- A slot in the flat right flank of a microscope's arm admits a pinhole slider to the light path. This part shuts the slot while no slider is in use.
- Datum: the slot's centre; x toward the operator, z up.
- Slot: 8 wide in x, 32 high.
- The flank has two M3 threads, 7 deep, at x −10.5 and x 12.5, both at z −2.
- No light may escape and no dust enter.
- It is removed with a hex key on the rare occasions when the slider is fitted.
- Visible from the side, beside white painted castings; hands and wiping cloths pass over it, with alcohol.
- Load: none beyond its screws.
- 600 a year.

A flat plate is all this slot needs, so it is laser cut from 5052 sheet and painted to match the arm. No tool has to be paid for.

It measures 32 x 52 mm and overlaps the slot by at least 8 mm on every side. Light would have to travel that far between two flat faces to get out.

The sheet is 2 mm thick because an M3 flat head is 1.9 mm deep. In 1.5 mm sheet the heads would stand proud and catch the cloth.

The two holes are 23 mm apart and centred on the plate, so it fits either way up. Each lies 4.5 mm from the edge, which leaves 1.1 mm of metal beside the countersink. The corners are rounded to 2 mm.

CAD program (CadQuery, mm):

```python
"""Pinhole cover, drawn in its place on the microscope: the slot's centre is at x = -218, z = 393, and the flank's face is y = 80."""

import cadquery as cq

CLEAR = {2: 2.4, 2.5: 2.9, 3: 3.4, 4: 4.5, 5: 5.5, 6: 6.6, 8: 9}
HALF = 80
PANEL_T = 2
PINHOLE_COVER = (-233, -201, 365, 417)
PINHOLE_SCREWS = [(x, HALF, 391) for x in (-228.5, -205.5)]


def countersunk(body, points, m):
    """Seats for ISO 10642 heads."""
    return body.pushPoints(points).cskHole(CLEAR[m], 2.24 * m, 90)


x0, x1, z0, z1 = PINHOLE_COVER

# The sketch plane has z and x as its axes and faces +y.
cover = (
    cq.Workplane("ZX", origin=(0, HALF + PANEL_T, 0))
    .moveTo((z0 + z1) / 2, (x0 + x1) / 2)
    .rect(z1 - z0, x1 - x0)
    .extrude(-PANEL_T)
    .edges("|Y")
    .fillet(2)
)

result = countersunk(cover, [(z, x) for x, y, z in PINHOLE_SCREWS], 3)
```
